A mill rotor is a stack of eleven discs on a shaft, clamped endwise by a nut at each end. This part keeps two neighbouring discs apart; ten go into each rotor, 200 a year.

The shaft's seat is 159.92 mm in diameter. One key, 40 mm wide, runs the whole length of the stack and stands 9 mm above the seat. The discs sit at a pitch of 151 mm. Round the bore each is faced to 14 mm thick, over a diameter of 204 mm.

Discs take their torque from the key directly, so this part only carries the clamping. The rotor turns at 1,785 rpm in either direction. If the faces are out of square, the nuts will bend the shaft, and the error adds up over ten pieces. It stands inside the grinding chamber, behind the hammers.

Squareness matters more than strength here. I turn the ring from thick S235 tube, with the bore and the first face in one chucking, so that face is true to the bore. The second face is then turned parallel to it.

The length is 151 − 14 = 137 mm. The outside is 200 mm, which stays on the discs' faced area of 204 mm, and the bore is 160 mm. That leaves a broad 20 mm wall to pass the clamping from disc to disc.

The keyway is broached afterwards, 40 mm wide and 0.4 mm clear over the key, so the ring never rides on it. At the keyway's corners 8.4 mm of wall remains, enough for a part that passes no torque. Chamfers of 1 mm round the outside and the bore keep a raised edge from holding the faces apart. The keyway is cut after the faces are turned, and the broach leaves a burr there that would hold a disc off on one side. So its edges have the same 1 mm chamfer at both faces, filed before the ring is stacked.

The part in build123d (millimetres):

```python
"""Disc ring."""

from build123d import *

DISC_T = 15
DISC_PITCH = 151
BAYS = 10
STACK_X = BAYS * DISC_PITCH / 2 + DISC_T / 2
DISC_FACING = 0.5
CLAMP_X = STACK_X - DISC_FACING  # where the nuts bear
BODY_D = 160
KEY = (40, 22, 2 * CLAMP_X - 4)
KEY_RISE = 9.4
RING_D, RING_L, RING_CHAMFER = 200, DISC_PITCH - DISC_T + 2 * DISC_FACING, 1


def holes(points, d):
    """Round holes in the sketch that is open."""
    with Locations(*points):
        Circle(d / 2, mode=Mode.SUBTRACT)


def keyway(edge=0):
    """In the bore of a disc or ring, in the sketch that is open; an edge widens it for a chamfer."""
    Rectangle(KEY[0] + 2 * edge, BODY_D / 2 + KEY_RISE + edge, align=(Align.CENTER, Align.MIN))


def sleeve(outside, bore, length, edge=0):
    with BuildPart() as tube:
        with BuildSketch():
            Circle(outside / 2)
            holes([(0, 0)], bore)
        extrude(amount=length)
        if edge:
            chamfer(tube.edges().filter_by(GeomType.CIRCLE), edge)
    return tube.part


with BuildPart() as ring:
    add(sleeve(RING_D, BODY_D, RING_L, RING_CHAMFER))
    with BuildSketch():
        keyway()
    extrude(amount=RING_L, mode=Mode.SUBTRACT)
    for z, way in ((0, 1), (RING_L, -1)):  # chamfers that clear the broach's burr from both faces
        with BuildSketch(Plane.XY.offset(z)):
            keyway(RING_CHAMFER)
        with BuildSketch(Plane.XY.offset(z + way * RING_CHAMFER)):
            keyway()
        loft(ruled=True, mode=Mode.SUBTRACT)

result = ring.part
```
